- Rear wheel of a shuffling toy: it rolls forward freely and must lock within 3 mm when pushed back.
- Datum: axle centre; y towards the toy's middle, x ahead.
- Pin: 1.5 mm steel, fixed in the foot.
- Tyre: soft rubber, 13 outside, 4.8 wide, centred on y -1.1. Its bore is 10.1 as moulded, with an inner groove 11.4 across and 1.6 wide. It must not creep off sideways.
- Ratchet arm: 1.9 wide, at y 1.9 to 3.8. Its end meets the wheel 18° above the front, between radii 4.1 and 5.5, and pushes along the circumference.
- The foot leaves y -4.1 to 4.1.
- Load: 3 N of weight, with floor grip up to 0.7.
- Household dust, no lubrication; 200,000 a year.

Sixteen ratchet teeth let the wheel roll back by at most 13π / 16 = 2.6 mm. Twelve would allow 3.4, too much. The teeth run from radius 4.0 to 4.8, each with a radial face for the arm to push on and a long ramp that lifts it when rolling forward. The ring is 2.3 wide, a little more than the arm.

The load on a tooth is small: 3 × 0.7 × 6.5 / 4.4 = 3.1 N. Friction and wear matter more, so the wheel is acetal, which runs dry on steel. The bore is 1.62, for free turning.

The rim is 10.4 across, so the tyre is stretched by 0.3. A bead, 11 across and 1.4 wide, sits in the tyre's groove and stops it walking off. The bead has a 4 mm gap on one side.

A ring-shaped pocket in the outer face leaves a 3.5 mm hub and a rim of about 1.5. With that pocket alone, web and ratchet behind it would be one solid disc, 1.5 + 2.3 = 3.8 thick, where acetal sinks or leaves voids and can pull the teeth out of shape. So the inner face has a ring-shaped pocket too, 2.3 deep, from the 3.5 mm hub out to 6 across. That leaves a web of 1.5, and 4.0 - 3.0 = 1.0 under the teeth's roots.

CAD program (CadQuery, mm):

```python
"""Right wheel."""

import math
import cadquery as cq


def sin(degrees):
    return math.sin(math.radians(degrees))


def cos(degrees):
    return math.cos(math.radians(degrees))


WHEEL_D = 13
TREAD = 5.2
WHEEL_ROOM = 4
WHEEL_RIM = 10.4
RIM_BEAD = (11, 1.4)
BEAD_GAP = 4
TREAD_Y = -WHEEL_ROOM + 0.3 + TREAD / 2
RATCHET_R, RATCHET_ROOT, RATCHET_TEETH, RATCHET_WIDE = 4.8, 4, 16, 2.3
PAWL_ANGLE = 18
AXLE_PIN = 1.5


def pocket(y0, y1, d, hub=3.5, draft=2):
    """A ring-shaped pocket round the hub, open at y0, that narrows towards its floor at y1."""
    slope = abs(y1 - y0) * math.tan(math.radians(draft))
    return (
        cq.Workplane("XY")
        .polyline([(hub / 2, y0), (d / 2, y0), (d / 2 - slope, y1), (hub / 2 + slope, y1)])
        .close()
        .revolve(360, (0, 0, 0), (0, 1, 0))
    )


outer = -WHEEL_ROOM + 0.3
inner = outer + TREAD + RATCHET_WIDE

wheel = (
    cq.Workplane("XZ", origin=(0, outer, 0))
    .circle(WHEEL_RIM / 2)
    .extrude(-TREAD)
    .edges("%CIRCLE")
    .chamfer(0.3)
)

# it keeps the tyre on
bead = (
    cq.Workplane("XZ", origin=(0, TREAD_Y, 0))
    .circle(RIM_BEAD[0] / 2)
    .extrude(RIM_BEAD[1] / 2, both=True)
    .cut(cq.Workplane("XY").box(WHEEL_D, 2 * TREAD, BEAD_GAP, centered=(False, True, True)))
)
wheel = wheel.union(bead).cut(pocket(outer, outer + TREAD - 1.5, WHEEL_RIM - 3))

teeth = [
    (r * cos(a), r * sin(a))
    for k in range(RATCHET_TEETH)
    for r, share in ((RATCHET_R, 0), (RATCHET_ROOT, 0), (RATCHET_R, 0.85))
    for a in [PAWL_ANGLE + 360 * (k + share) / RATCHET_TEETH]
]
ratchet = (
    cq.Workplane("XZ", origin=(0, outer + TREAD, 0))
    .polyline(teeth)
    .close()
    .extrude(-RATCHET_WIDE)
)
wheel = wheel.union(ratchet)
wheel = wheel.cut(pocket(inner, inner - RATCHET_WIDE, 6))  # without it, web and ratchet would be one thick disc

axle_hole = cq.Workplane("XZ", origin=(0, -6, 0)).circle((AXLE_PIN + 0.12) / 2).extrude(-12)
result = wheel.cut(axle_hole)
```
